Hoses and cables follow a truck's sliding mast carriage in an energy chain. This part holds the chain's moving end.

- The carriage's side plate is 25 mm thick, with a level top edge 250 mm above the floor. It is of weldable steel.
- The chain bends to a radius of 100 mm. Its lower run is seated 65 mm above the floor, so its upper run needs a seat 200 mm above that.
- The chain's middle runs 60 mm outward from the plate's inner face.
- Its end bracket is 40 mm long and 62 wide. Two countersunk M6 x 12 screws, 28 mm apart across the chain, pass through its 7 mm floor from above.
- Pull and weight of the chain: 200 N.

Quantity: 200 a year.

The height settles this part. The chain's seat must be at 65 + 200 = 265 mm and the side plate ends at 250, so a plain 15 mm plate laid on that edge puts the bracket right without packing.

I make it 40 mm long, like the bracket, and 91 mm wide. That covers the full 25 mm of the side plate, for a seam on both sides, and ends level with the chain's outer side. The overhang is 66 mm, and 200 N at the chain's middle bends it by only about 5 MPa, so mild steel S235 is enough.

It is laser-cut with 4 mm corners. The two M6 holes are drilled and tapped in the plate itself. The screws reach 5 mm into it, and nobody has to hold a nut underneath, beside the moving chain.

The part in OpenSCAD (millimetres):

```openscad
// Carrier shelf. On the top edge of the carriage's side plate, for the energy chain's moving end.
//
// X runs along the chain and Y outward; the side plate's inner face is at y = 366. z = 0 is the shelf's underside, 250 above the floor.

$fn = 96;
eps = 0.01;

GROUND = 60;
HOSE_WAY = [-1445, 426];
CARRIER_SIZE = [62, 50];
CARRIER_R = 100;
CARRIER_TRAY_T = 5;
CARRIER_ENDS = [-1128, -1040];  // its fixed and its moving end
CARRIER_END_L = 40;
CARRIER_PITCH = 28;
CHEEK_Y = 366;
CROSS_TOP = 250;
SIDES = [-1, 1];  // right, left

CARRIER_Y = HOSE_WAY[1];
CARRIER_SIDES = [CARRIER_Y - CARRIER_SIZE[0] / 2, CARRIER_Y + CARRIER_SIZE[0] / 2];
CARRIER_SEATS = [GROUND + CARRIER_TRAY_T, GROUND + CARRIER_TRAY_T + 2 * CARRIER_R];
SHELF_T = CARRIER_SEATS[1] - CROSS_TOP;

module area(x0, x1, y0, y1, radius) {
    translate([x0 + radius, y0 + radius])
        offset(r = radius)
            square([x1 - x0 - 2 * radius, y1 - y0 - 2 * radius]);
}

module shelf() {
    difference() {
        linear_extrude(SHELF_T)
            area(CARRIER_ENDS[1] - CARRIER_END_L / 2, CARRIER_ENDS[1] + CARRIER_END_L / 2,
                 CHEEK_Y, CARRIER_SIDES[1], 4);
        for (v = SIDES)
            translate([CARRIER_ENDS[1], CARRIER_Y + v * CARRIER_PITCH / 2, -eps])
                cylinder(d = 6, h = SHELF_T + 2 * eps);
    }
}

shelf();
```
